The crank of a hand brace joins head, grip and ratchet housing. Distances along the head's axis are from the bearing cup's thrust face, positive toward the bit.

- Head sleeve: 10 mm bore, from -40 to -2.3 mm. Cup: 10 mm bore, from -1.7 to 0. A 10 x 1 mm shaft circlip has its near face at -40.2 mm; the head's pocket ends at -45.
- Grip: 11.6 mm bore, 73 mm long, parallel to the axis at 101.6 mm, centred at 116.5. A 7 mm collar closes on the crank at each end.
- Housing arm: square to the axis at 187.5 mm, with an 11 H7 socket whose mouth is 57 mm from the axis. A 3 mm cross pin sits at 51 mm, and a sliding bar's face at 21.1 mm.
- A 5 mm ball presses on that bar; its 4.8 mm spring seats 35 mm from the axis.
- Loads: 500 N along the axis, 300 N across at the grip.
- Damp sites; 4,000 a year.

The thrust bends the grip's leg with 500 x 101.6 = 50,800 N mm. In an 11.11 mm rod that is 377 MPa in the straight, and about a quarter more, 470 MPa, on the inside of the tighter bend. Bright drawn C45 yields at about 500, so it holds the thrust unhardened, but with little to spare. Thrust and side pull together remain to be tested.

The rod is bent cold, on radii of 24 and 21 mm, the tighter about 1.9 times its thickness. The grip goes on first, as it can't pass a bend. Both ends are machined afterwards, so that they line up, and the rod is nickel plated with its fits masked and the grip sealed off.

The head end is turned to 9.94 mm, which leaves a shoulder for the cup, and has a 9.6 mm circlip groove. The other end is 11.03 mm within 0.01, a press fit in the socket, with a 3 mm hole for the pin. It stops 0.9 mm short of the bar. A 5.1 mm hole, 13 mm deep, holds the ball's spring.

The model, in CadQuery:

```python
"""Crank. z runs along the head's axis toward the bit, with the cup's thrust face at z = 57; x points to the grip."""

import math
import cadquery as cq

EDGE = 0.4  # chamfer on turned edges
CUP_AT = 49
ARM_AT = 244.5
THROW, ROD_D = 101.6, 11.11
KNEE_AT, LEAN, KNEE_R, ELBOW_R = 94, 6, 24, 21  # the upper arm leans toward the chuck
ROD_START, ROD_END = 14, 22  # in the head's pocket, and in the housing's arm, 0.9 short of the sliding bar
SEAT_D = 11.03
JOURNAL_D, JOURNAL_PLAY = 10, 0.06
CLIP_AT, CLIP_T, CLIP_GROOVE_D, CLIP_GROOVE_W = 15.8, 1, 9.6, 1.1  # for a circlip DIN 471 10 x 1
CLIP_GROOVE_AT = CLIP_AT - (CLIP_GROOVE_W - CLIP_T) / 2
PIN_D = 3
PIN_AT = 51
CUP_L = 9.5
CUP_MOUTH = 1.5
SHOULDER_AT = CUP_AT + CUP_L - CUP_MOUTH
ARM_L = 57
DETENT_HOLE = 5.1
DETENT_DEPTH = 13


def ring(plane, origin, outside, inside, width):
    return cq.Workplane(plane, origin=origin).circle(outside / 2).circle(inside / 2).extrude(width)


lean = math.radians(LEAN)
knee = KNEE_AT + THROW * math.tan(lean)
setback = KNEE_R * math.tan((math.pi / 2 - lean) / 2)  # from a knee's corner to the ends of its bend
dx, dz = setback * math.cos(lean), setback * math.sin(lean)

path = (
    cq.Workplane("XZ")
    .moveTo(0, ROD_START)
    .lineTo(0, KNEE_AT - setback)
    .tangentArcPoint((dx, KNEE_AT + dz), relative=False)
    .lineTo(THROW - dx, knee - dz)
    .tangentArcPoint((THROW, knee + setback), relative=False)
    .lineTo(THROW, ARM_AT - ELBOW_R)
    .tangentArcPoint((THROW - ELBOW_R, ARM_AT), relative=False)
    .lineTo(ROD_END, ARM_AT)
)

crank = cq.Workplane("XY", origin=(0, 0, ROD_START)).circle(ROD_D / 2).sweep(path)
crank = crank.cut(
    ring("XY", (0, 0, ROD_START), ROD_D + 1, JOURNAL_D - JOURNAL_PLAY, SHOULDER_AT - ROD_START)
)
crank = crank.cut(ring("YZ", (ROD_END, 0, ARM_AT), ROD_D + 1, SEAT_D, ARM_L - ROD_END))
crank = crank.faces("<Z").edges().chamfer(EDGE)
crank = crank.faces("|X").faces("<X").edges().chamfer(EDGE)
crank = crank.cut(ring("XY", (0, 0, CLIP_GROOVE_AT), ROD_D, CLIP_GROOVE_D, CLIP_GROOVE_W))

detent = cq.Workplane("YZ", origin=(ROD_END, 0, ARM_AT)).circle(DETENT_HOLE / 2).extrude(DETENT_DEPTH)
pin = cq.Workplane("XZ", origin=(PIN_AT, 0, ARM_AT)).circle(PIN_D / 2).extrude(ROD_D, both=True)

result = crank.cut(detent).cut(pin)
```
